- Retains two wire links in a small brass block on an automaton's mast. A buyer must be able to fit and remove it with bare fingers.
- Datum: middle of the block, which is 14 mm wide (x), 5 mm deep (y) and 6 mm high. The head side is +y.
- Two holes, 1.1 mm in diameter, run through the block along y at x = ±5.15, countersunk on the head side.
- Halfway along each hole is a slot 1.5 mm wide, where the link's eye lies, 1.2 mm inside.
- The slot floors take the links' thrust. This part only stops the eyes lifting out: no pull in use, about 13 N if someone holds a wing up by its tip and stalls the drive.
- It must not work loose, and nothing should stand out on the tail side.
- 600 a year, plus spares.

Two separate pins would be easy to lose and hard to hold, so both become the legs of one spring clip. It is bent from 0.8 mm stainless spring wire, which needs no tooling beyond the bender.

The legs lean 2° inward. Once the clip is home, they stand free where they enter the block. At the tips their inner faces are 9.0 mm apart, against 9.2 mm between the inner sides of the holes, so only the tips press. That grip holds the clip in; how firmly is to be tested.

The legs end flush with the block's tail face. On the head side the bow stands 1.6 mm off the block, room for a fingernail, and its corners have a 2 mm radius.

With 13 N on an eye, a leg spans the 1.5 mm slot: 13 × 1.5/4 = 4.9 N·mm, or just under 100 MPa in 0.8 mm wire. The ends are chamfered 0.2 mm to find the holes: their end faces are 9.4 mm apart on the inside, so they start freely, and the chamfers then spread the legs.

The model, in build123d:

```python
"""Link clip. Drawn about the middle of the link block; its bow stands off the block's head side."""

import math
from build123d import *

FINE_EDGE = 0.2
BLOCK_D = 5
BLOCK_PIN_X = 5
BLOCK_PIN_D = 0.8
LINK_CLIP_R = 2
LINK_CLIP_LEAN = 2  # its legs lean inward: their roots stand free in the holes, and only their tips press on the inner sides
LINK_CLIP_TIP, LINK_CLIP_CORNER = ((BLOCK_PIN_X + y * math.tan(math.radians(LINK_CLIP_LEAN)), y) for y in (-BLOCK_D / 2, BLOCK_D / 2 + LINK_CLIP_R))


def wire(path, diameter, end_chamfer=0):
    with BuildPart() as bent:
        with BuildSketch(Plane(path @ 0, z_dir=path % 0)):
            Circle(diameter / 2)
        sweep(path=path)
        if end_chamfer:
            chamfer(bent.faces().filter_by(GeomType.PLANE).edges(), end_chamfer)
    return bent.part


leg = [LINK_CLIP_CORNER, LINK_CLIP_TIP]
with BuildLine() as path:
    FilletPolyline(*[(-x, y) for x, y in reversed(leg)], *leg, radius=LINK_CLIP_R)

result = wire(path.wire(), BLOCK_PIN_D, FINE_EDGE)
```
